Inside a damper's hollow rod, this piece throttles a 3 mm jet to set the slow-speed damping. Measured back from the jet's face, a 3.6 mm push rod bears on its rear end at 29 mm when fully open, and moves it 2 mm forward to shut. A return spring, 4.6 mm outside and 3.7 mm inside, is seated on it 20 mm from the jet. Behind that point it slides in a 4.6 mm bore and must hold back oil at up to 65 bar with a 3 × 1 mm O-ring. Each damper has one, so 4,000 a year.

The positions give a 9 mm guiding land, from 29 to 20 mm behind the jet. At 4.54 mm it slides in the bore, and its front shoulder seats the spring. The stem ahead is 3.5 mm, so it passes inside the coil.

The O-ring sits in a groove with a 3 mm floor. The 0.8 mm gap squeezes its 1 mm cord by 20%.

The nose tapers from 3.5 to 1 mm over 1.8 mm. Its 3 mm circle meets the jet's edge exactly after 2 mm of travel, which makes the needle 28.44 mm long. Fully open, the gap around the cone is about 7.4 mm², against 7.1 mm² for the jet, so the gap is no tighter than the jet itself.

I turn it from brass bar, which cuts cleanly at this size. The land's edges are chamfered.

The model, in OpenSCAD:

```openscad
/*
Needle, built about z from its rear end (z = 0) toward the jet, whose face is at z = 29 when fully open.

An ..._AT size is the distance from the outer face of the damper's adjuster knob.
*/

$fn = 96;

FINE_PITCH = 0.5;
TURNS = 4;
NEEDLE_LIFT = TURNS * FINE_PITCH;
CAP_AT = 250.5;
CAP_L = 13.5;
PLAY = 0.06;  // of plugs and pistons in their bores
GUIDE_AT = CAP_AT + CAP_L;
GUIDE_L = 23;
STOP_AT = GUIDE_AT + GUIDE_L;
STOP_L = 10;
CUP_AT = STOP_AT + STOP_L;
CUP_DEPTH = 9;
POST_AT = CUP_AT + CUP_DEPTH;
POST_L = 40;
ROD_END = POST_AT + POST_L;
VALVE_BORE = 4.6;
JET_L = 27;
ORIFICE = 3;
NEEDLE_AT = 290;  // at full soft the whole jet is open
NEEDLE_LAND = 9;
NEEDLE_D = 3.5;
NEEDLE_TIP_D = 1;
NEEDLE_CONE = 1.8;
NEEDLE_GLAND_D = 3;
NEEDLE_GLAND_W = 1.4;
NEEDLE_GLAND_Z = 2.5;
NEEDLE_L = ROD_END - JET_L - NEEDLE_LIFT - NEEDLE_AT
    + NEEDLE_CONE * (ORIFICE - NEEDLE_TIP_D) / (NEEDLE_D - NEEDLE_TIP_D);

land = VALVE_BORE - PLAY;

module gland() {
    translate([0, 0, NEEDLE_GLAND_Z])
        linear_extrude(NEEDLE_GLAND_W)
            difference() {
                circle(d = VALVE_BORE);
                circle(d = NEEDLE_GLAND_D);
            }
}

module needle() {
    difference() {
        rotate_extrude()
            polygon([
                [0, 0],
                [land / 2 - 0.3, 0],
                [land / 2, 0.3],
                [land / 2, NEEDLE_LAND - 0.1],
                [land / 2 - 0.1, NEEDLE_LAND],
                [NEEDLE_D / 2, NEEDLE_LAND],
                [NEEDLE_D / 2, NEEDLE_L - NEEDLE_CONE],
                [NEEDLE_TIP_D / 2, NEEDLE_L],
                [0, NEEDLE_L],
            ]);
        gland();
    }
}

needle();
```
